A removable blade in a bench shear is jammed lengthwise in its seat by this piece, which one M8 bolt pulls towards the frame with 12 kN. Taking the top edge of the blade's front end as datum, that end is 27 mm wide and 6.4 mm high, the bolt's axis is 15 mm below and 16.2 mm in from the cutting edge, and the frame's front face lies 11 to 14 mm behind the plane of the blade's end, all the way down to 60 mm below. The moving blade sweeps past one side of the end, to just below the datum edge, and must not be touched; 2,000 pieces are needed a year, for an oily workshop.

One bolt has to push on the blade, so the piece works as a rocker: its top bears on the blade's end, its tail on the frame. The tail touches about 41 mm down, 26 mm below the bolt, while the blade is pressed about 12 mm above it. So the blade gets 12 × 26 / 38, or about 8 kN.

That bends the plate with 98 Nm at the bolt hole, where 20 × 8 mm of steel is left: about 460 MPa. Mild steel would yield, so I use C45, hardened to 40 HRC.

It is laser cut 29 mm wide and bent by 38° to reach back to the frame. The inside radius of 12 mm is 1.5 thicknesses, which avoids cracks. The 9 mm hole is drilled after bending, since it lies close to the bend. The piece is set 3.5 mm aside of the cutting edge's crown. The blade's side is tipped by 10°, so at the front end, 10 mm lower, 1.7 mm of that is left, still clear of the moving blade.

CAD program (FreeCAD, mm):

```python
"""Clamp."""

import FreeCAD as App
import Part
from FreeCAD import Vector
from math import cos, radians, sin, tan

PARTING_Y = 19
WALL_LEAN = 2.5
PIVOT, HEAD_TILT = Vector(-87, 62.5, 159), 5
SHEAR_Z, GAP = 26, 0.3  # the upper blade's face, and the gap to the lower one, set for the thickest sheet
BEVEL = 10
LOWER_R = 300
CROWN = (17, -38.5)
LOWER_FRONT = 76.5
CLAMP_W, CLAMP_T, CLAMP_TOP, CLAMP_R, CLAMP_BEND, CLAMP_LEAN, CLAMP_BEVEL = 29, 8, 20.5, 12, 38, 5, 30
CLAMP_ASIDE, CLAMP_BOLT_DOWN, CLAMP_HOLE = 3.5, 15, 9  # aside: clear of the upper blade's path
X, Y, Z = Vector(1, 0, 0), Vector(0, 1, 0), Vector(0, 0, 1)
NOSE, NOSE_NORMAL = Vector(0, PARTING_Y, 0), Vector(1, 0, tan(radians(WALL_LEAN)))  # the pedestal's front
HEAD = App.Placement(PIVOT, App.Rotation(X, 90 - HEAD_TILT))
SEAT = HEAD * App.Placement(Vector(*CROWN, SHEAR_Z + GAP), App.Rotation(X, BEVEL))  # the crown of the lower edge
LOWER_DROP = LOWER_R - (LOWER_R**2 - LOWER_FRONT**2) ** 0.5
CLAMP = (
    SEAT
    * App.Placement(
        Vector(LOWER_FRONT, -LOWER_DROP, CLAMP_ASIDE + CLAMP_W / 2), App.Rotation(Z, CLAMP_LEAN - 90)
    )
    * App.Placement(Vector(0, 0, 0), App.Rotation(X, -90))
)  # x down the clamp, z out
TAIL = CLAMP * App.Placement(Vector(CLAMP_TOP, 0, -CLAMP_R), App.Rotation(Y, CLAMP_BEND))
tail_start = TAIL.multVec(Vector(0, 0, CLAMP_R))
tail_dir = TAIL.Rotation.multVec(X)
CLAMP_LEG = (NOSE - tail_start).dot(NOSE_NORMAL) / tail_dir.dot(NOSE_NORMAL)  # down to the pedestal


def point(x, z):
    """A point of the profile, on the clamp's near side."""
    return Vector(x, -CLAMP_W / 2, z)


def bend(out, angle, leg=0):
    """A point on the bend, or a leg's length beyond it along the tangent."""
    a, r = radians(angle), CLAMP_R + out
    return point(CLAMP_TOP + r * sin(a) + leg * cos(a), -CLAMP_R + r * cos(a) - leg * sin(a))


inner = Part.Arc(point(CLAMP_TOP, 0), bend(0, CLAMP_BEND / 2), bend(0, CLAMP_BEND)).toShape()
tail = Part.makePolygon(
    [
        bend(0, CLAMP_BEND),
        bend(0, CLAMP_BEND, CLAMP_LEG),
        bend(CLAMP_T, CLAMP_BEND, CLAMP_LEG),
        bend(CLAMP_T, CLAMP_BEND),
    ]
)
outer = Part.Arc(bend(CLAMP_T, CLAMP_BEND), bend(CLAMP_T, CLAMP_BEND / 2), point(CLAMP_TOP, CLAMP_T)).toShape()
top = Part.makePolygon(
    [
        point(CLAMP_TOP, CLAMP_T),
        point(CLAMP_T * tan(radians(CLAMP_BEVEL)), CLAMP_T),
        point(0, 0),
        point(CLAMP_TOP, 0),
    ]
)
profile = Part.Wire([inner, *tail.Edges, outer, *top.Edges])
body = Part.Face(profile).extrude(Vector(0, CLAMP_W, 0))
hole = Part.makeCylinder(CLAMP_HOLE / 2, CLAMP_T + 2, Vector(CLAMP_BOLT_DOWN, 0, -1))

result = body.cut(hole)
Part.show(result)
```
